A hand-turned switch rotor needs a definite off position and firm stops 45° to each side. Design the cam that gives both; 20,000 a year. It fits a rotor 29 mm in diameter with two flats 24 mm apart, which stand at 45° to the roller line when off. Two steel rollers, 12 mm in diameter and 12 long, press inward from opposite sides on one line through the axis. Each pushes with 62 N when its centre is 24.6 mm from the axis, and gains 12.4 N per mm outward. Their moulded channels have outer walls parallel to the roller line, 14 mm to each side, starting 24 mm from the axis; these can serve as stops. The well is 12.5 mm deep, and bosses limit the radius to 29.4 mm. Off must hold against at least 1 N·m. At the stops the rollers should still push outward from off, and the hand may add 40 N·m.

The outline is intricate but the same at every height, which suits pressing from powder: one level, 12 mm thick, sintered and then hardened for the rollers.

For each roller there is a notch at off, with a crest 22.5° to each side. The flank lifts the roller 11.2 mm per radian, so the two hold 2 × 62 × 11.2 = 1.4 N·m. Past the crest the roller runs down a matching slope. At 45° it hasn't reached the bottom, so it keeps pushing towards the stop with the same torque.

Two lugs reach out to 28.5 mm. Their sides are drawn to lie along the channel walls at exactly 45°. At 40 N·m each carries about 920 N over some 53 mm², or 17 MPa on average; the moulded wall's draft makes it higher at one edge. Crests have a 2 mm radius, for the press tool and for smooth rolling. The bore copies the rotor's flats with 0.3 mm play.

The part in CadQuery (millimetres):

```python
"""Cam. A notch for each roller at off. At 45° to each side the rollers stay on the slope, and press the lugs on their stops."""

from math import asin, cos, degrees, radians, sin
import cadquery as cq

THROW = 45
SEAT = 0.3
DRUM_D = 36
CROSS_D = 24
JOURNAL_D = 29
CAM_T, CAM_ROOT, CAM_CREST, CAM_R, CAM_LUG = 12, 18, 24, 2, 28.5
GUIDE_ANGLE = 135
GUIDE_W = 28


def polar(r, angle):
    return r * cos(radians(angle)), r * sin(radians(angle))


def about_x(corners):
    return [*corners, *[(x, -y, r) for x, y, r in corners[::-1] if y]]


def about_y(corners):
    return [*corners, *[(-x, y, r) for x, y, r in corners[::-1] if x]]


def outline(corners):
    """The face inside corners (x, y, radius)."""
    points = [c[:2] for c in corners]
    face = cq.Sketch().polygon([*points, points[0]])
    for x, y, r in corners:
        if r:
            face.reset().vertices(cq.selectors.NearestToPointSelector((x, y, 0))).fillet(r)
    return face.reset()


def lug(r):
    return polar(r, THROW + degrees(asin(GUIDE_W / 2 / r)))


quarter = [(CAM_ROOT, 0, CAM_R), (*polar(CAM_CREST, THROW / 2), CAM_R), (*polar(CAM_ROOT, THROW), CAM_R),
           (*lug(CAM_CREST - 1.2), 1), (*lug(CAM_LUG), 0.5), (0, CAM_LUG + 0.5, 20)]

flats = (
    cq.Workplane("XY")
    .rect(CROSS_D + SEAT, DRUM_D)
    .extrude(CAM_T)
    .rotate((0, 0, 0), (0, 0, 1), -GUIDE_ANGLE)
)
bore = cq.Workplane("XY").circle((JOURNAL_D + SEAT) / 2).extrude(CAM_T).intersect(flats)

cam = (
    cq.Workplane("XY")
    .placeSketch(outline(about_x(about_y(quarter))))
    .extrude(CAM_T)
    .cut(bore)
)

result = cam
```
